A toy robot's gearbox needs the gear that takes the motion from the motor's worm and hands it to the next gear. Levels are measured along the gear's fixed steel pin, from the plane of the worm's axis.

- Worm: brass, single start, module 0.5, pitch diameter 6 mm, its axis 6 mm from the pin's. It turns at 6,000 rpm, and the reduction here is 12 to 1.
- Next gear: PA6, 20 teeth, module 0.5, 20 degree pressure angle, 8 mm from the pin's axis, between levels 3.8 and 5.4.
- Pin: 1.5 mm across. A boss ends at level -1.7, and the pin's 2.8 mm head begins at level 9.0.
- Worst force at the teeth: 6 N, when the mechanism runs into a stop.
- Greased once, for life.
- 30,000 a year.

One set of 12 teeth, module 0.5, can serve both neighbours, so the gear is a plain toothed bar instead of two wheels. It runs from level -1.5 to 8.8. That fills the pin between boss and head with 0.2 mm free at each end, and no spacer is needed.

The teeth are straight. The worm's lead angle is 4.8 degrees, so it touches them only over a short patch; I accept that for a simple mould and a true mesh with the spur gear.

Acetal runs well on brass and on PA6. The spur mesh is only 1.6 mm wide, and 6 N there gives 6/(1.6 x 0.5 x 0.245) = 31 MPa at the tooth root, about half of acetal's strength. The bore is 1.65 mm, for 0.15 mm of running play, and leaves 1.5 mm of wall under the teeth. The teeth are thinned by 0.06 mm for backlash.

The part in OpenSCAD (millimetres):

```openscad
// Worm pinion.

$fn = 96;

MODULE = 0.5;
PRESSURE = 20;
BACKLASH = 0.12;
PINION_TEETH = 12;
GEAR_LOW = -1.5;
GEAR_TOP = 8.8;
PIN_D = 1.5;
PIN_PLAY = 0.15;
FLANK_STEPS = 12;

function polar(radius, angle) = radius * [cos(angle), sin(angle)];

function involute(r, base_r) = sqrt(pow(r / base_r, 2) - 1) * 180 / PI - acos(base_r / r);

// An involute spur gear with a tooth on +x.
module teeth(count) {
    pitch_r = MODULE * count / 2;
    base_r = pitch_r * cos(PRESSURE);
    root_r = pitch_r - 1.25 * MODULE;
    tip_r = pitch_r + MODULE;

    // Half the angle that a tooth spans at radius r
    function half(r) = (90 - BACKLASH * 180 / PI) / count
        + involute(pitch_r, base_r) - involute(r, base_r);

    radii = [for (k = [0 : FLANK_STEPS])
        base_r + (tip_r - base_r) * pow(k / FLANK_STEPS, 1.5)];

    polygon([
        for (k = [0 : count - 1])
            let (middle = 360 * k / count)
            each [
                polar(root_r, middle - half(base_r)),
                for (r = radii) polar(r, middle - half(r)),
                for (i = [FLANK_STEPS : -1 : 0]) polar(radii[i], middle + half(radii[i])),
                polar(root_r, middle + half(base_r))
            ]
    ]);
}

// A wheel with its bore.
module spur(count, low, high) {
    translate([0, 0, low])
        linear_extrude(height = high - low)
            difference() {
                teeth(count);
                circle(d = PIN_D + PIN_PLAY);
            }
}

spur(PINION_TEETH, GEAR_LOW, GEAR_TOP);
```
